A glass lifter's frame turns by hand on a steel spindle in a steel hub. One bearing goes in at each end of the hub, so 400 are needed a year.

- Hub: 45 mm bore, 82.55 mm between its end faces. Each has a 50 mm spot face, 1 mm deep, which leaves 80.55 mm between the spot faces. At least 20 mm between the bearings stays free for grease.
- Spindle: 39.85 mm journal. Its thrust faces stand 87.05 mm apart; one is a 49.95 mm shoulder with a 1 mm fillet.
- End play in total: 0.2 to 0.8 mm.
- Worst radial load 20.4 kN, worst thrust 6.3 kN, never both in full.
- Slow, occasional turning; greased, with some dust.

High load and slow hand motion suit a plain greased bearing. I turn it from phosphor bronze tube, with seat and bore in one chucking so that they run true.

The 40 mm bore has a body 27 mm long, which brings 20.4 kN down to 19 MPa. Two bodies leave 26.5 mm between them for grease. The outside is 45.06 mm, for a press fit in the hub. Pressing closes the bore by about 0.05 mm and leaves 0.1 mm of running play.

A flange takes the thrust. The spindle leaves 87.05 - 80.55 = 6.5 mm for two flanges, so each is 3 mm thick and 0.5 mm of end play remains. At 49 mm across, it fits inside the spot face. A 1 mm chamfer at the flange end of the bore clears the spindle's fillet. The ring that is left carries 6.3 kN at about 13 MPa. Small chamfers at the other end help it into the hub.

CAD program (build123d, mm):

```python
"""Spindle bush."""

from build123d import *

JOURNAL, JOURNAL_SEAT, JOURNAL_BUSH, JOURNAL_FLANGE, JOURNAL_FLANGE_D = 40, 45, 27, 3, 49
PRESS = 0.06
Z = Vector(0, 0, 1)
UP = (Align.CENTER, Align.CENTER, Align.MIN)
CUT = Mode.SUBTRACT


def rod(d, z0, z1, mode=Mode.ADD):
    with Locations((0, 0, z0)):
        Cylinder(d / 2, z1 - z0, align=UP, mode=mode)


def rims(builder, *places):
    """The round edges about Z at each (diameter, z)."""
    circles = builder.edges().filter_by(GeomType.CIRCLE)
    return [e for e in circles for d, z in places if abs(e.radius - d / 2) < 1e-3 and (e.arc_center - Z * z).length < 1e-3]


bore = JOURNAL
seat = JOURNAL_SEAT
length = JOURNAL_BUSH
flange_d = JOURNAL_FLANGE_D
flange = JOURNAL_FLANGE

with BuildPart() as bush:
    rod(flange_d, 0, flange)
    rod(seat + PRESS, -length, 0)
    rod(bore, -length, flange, CUT)
    chamfer(rims(bush, (seat + PRESS, -length), (bore, -length)), 0.5)
    chamfer(rims(bush, (bore, flange)), 1)

result = bush.part
```
